- Keeps an encoder's case from turning with the motor shaft, yet lets it follow the shaft's small movements.
- Fixed side: two pads on a 35 mm circle, at 0° and 180°, each about 5.2 across with an M2 thread.
- Case side: two like pads on the same circle, at 90° and 270°, facing the other way. All four clamp in one plane.
- Movement: 0.5 mm along the shaft from heat and tolerances, and 1.2 mm at most; 0.03 mm of run-out every turn at 5000 rpm.
- Run-out should load the encoder's small bearings with no more than 15 N.
- The case's boss, 23 across, passes through the middle; 46 mm is free outside, but only 43 mm at 0° and 180°, where two clips reach in.
- No play in rotation.
- Up to 116 °C. 8,000 a year.

Any sliding joint would have play, so the link is a single flat spring: a ring with four eyes, joined by four slender arcs. Opposite eyes go to the same side. It is pierced and blanked from hard 301 strip, which needs no later heat treatment.

Thickness decides the movement along the shaft. At 0.2 mm, an arc of about 22 mm free length, taken as a straight beam fixed at both ends, sees 3 x 190,000 x 0.2 x 0.5/22² = 120 MPa for a 0.5 mm shift and about 280 MPa for 1.2 mm. Hard 301 bears far more.

The arcs are 1 mm wide, so they also yield a little across the shaft. That stiffness is estimated at 310 N/mm, which makes 0.03 mm of run-out cost about 10 N; it is still to be tested. At worst two arcs take nearly all of it, about 4.7 N each on a lever of 2.2 mm, so their ends bend edgewise with 4.7 x 2.2 x 6/(0.2 x 1²) = 310 MPa, either way at every turn. Smooth hard 301 endures about 500 MPa, blanked edges less, so the test must also run for 10 million turns, 33 hours at 5000 rpm. Eyes of 5 mm with 2.2 mm holes suit the pads, and 1 mm fillets lead into the arcs, where they bend most.

The model, in CadQuery:

```python
"""Flexure."""

import cadquery as cq

CLEAR = {2: 2.2, 3: 3.4, 4: 4.5}
FLEXURE_W = 1
FLEXURE_EYE = 5
FLEXURE_T = 0.2
FLEXURE_CIRCLE = 35


def annulus(outer, inner, height):
    return cq.Workplane("XY").circle(outer / 2).circle(inner / 2).extrude(height)


def flexure_blank():
    eyes = (
        cq.Workplane("XY")
        .polarArray(FLEXURE_CIRCLE / 2, 0, 360, 4)
        .circle(FLEXURE_EYE / 2)
        .extrude(FLEXURE_T)
    )
    return (
        annulus(FLEXURE_CIRCLE + FLEXURE_W, FLEXURE_CIRCLE - FLEXURE_W, FLEXURE_T)
        .union(eyes)
        .edges("|Z")
        .filter(lambda e: min(abs(e.Center().x), abs(e.Center().y)) > 1)
        .fillet(1)
    )


result = (
    flexure_blank()
    .polarArray(FLEXURE_CIRCLE / 2, 0, 360, 4)
    .circle(CLEAR[2] / 2)
    .cutThruAll()
)
```
